A welding torch hangs from a robot's wrist by a round shank, held between two halves. The rear half is fixed to the robot. This is the front half, which comes off to change the torch.

Datum: the torch's axis, at the shoulder below the shank.

- Shank: 32 mm diameter, 40 mm long between the shoulder and a nut.
- Rear half: 62 mm wide, with its parting face 1 mm behind the axis. Two M6 threads, 19 mm up and 23 mm to each side, run right through its 24 mm depth.
- The torch weighs 1.3 kg and is pulled about by its hose. It must not slip, even if the shank is at the small end of its tolerance.
- A pin in the rear half sets the torch's angle.
- Heat, spatter and fast wrist movements: keep it light.
- 400 a year.

To grip a shank of varying size, the halves must never meet. I stop this half 1 mm short of the axis, so a 2 mm slit stays open and all the screws' force goes into the shank.

It is a block of 6061-T6, 62 mm wide, 24 mm deep and 38 mm high, which fits between shoulder and nut with 2 mm to spare. Aluminium keeps weight off the wrist. Milling suits a small block with one accurate bore.

The half-round seat is 32 mm in diameter and grips over the full height. At the front 9 mm of metal remain behind it, where the block bends as the screws pull.

Two 6.6 mm holes, 46 mm apart, match the threads and leave 3.7 mm of wall beside the seat. The heads are sunk 7 mm deep, so they collect less spatter and catch no hose. The corners are rounded to 2 mm. The piece is tumbled.

The model, in FreeCAD:

```python
"""Torch clamp cap."""

import FreeCAD as App
import Part
from FreeCAD import Vector

CLEAR = {3: 3.4, 4: 4.5, 5: 5.5, 6: 6.6, 8: 9, 10: 11, 16: 18}
BRACKET_FRONT = -113
TORCH_OUT, TORCH_SHANK, CLAMP_H, CLAMP_W, CLAMP_SLIT, PINCH_APART = -138, 32, 38, 62, 2, 46
CLAMP_HALF = BRACKET_FRONT - TORCH_OUT

# outline
depth = CLAMP_HALF - CLAMP_SLIT / 2
clamp = Part.makeBox(CLAMP_W, depth, CLAMP_H, Vector(-CLAMP_W / 2, -CLAMP_HALF, 0))
corners = [e for e in clamp.Edges if e.BoundBox.ZLength > CLAMP_H / 2]
clamp = clamp.makeFillet(2, corners)

# torch seat
lead = 1
clamp = clamp.cut(Part.makeCylinder(TORCH_SHANK / 2, CLAMP_H + 1, Vector(0, 0, -1)))
clamp = clamp.cut(Part.makeCone(TORCH_SHANK / 2, TORCH_SHANK / 2 + lead, lead, Vector(0, 0, CLAMP_H - lead)))

# pinch screws
seat = (11, 7)  # seat: a counterbore
for x in (-PINCH_APART / 2, PINCH_APART / 2):
    spot = Vector(x, -CLAMP_HALF, CLAMP_H / 2)
    clamp = clamp.cut(Part.makeCylinder(CLEAR[6] / 2, depth + 1, spot, Vector(0, 1, 0)))
    clamp = clamp.cut(Part.makeCylinder(seat[0] / 2, seat[1], spot, Vector(0, 1, 0)))

result = clamp.removeSplitter()
Part.show(result)
```
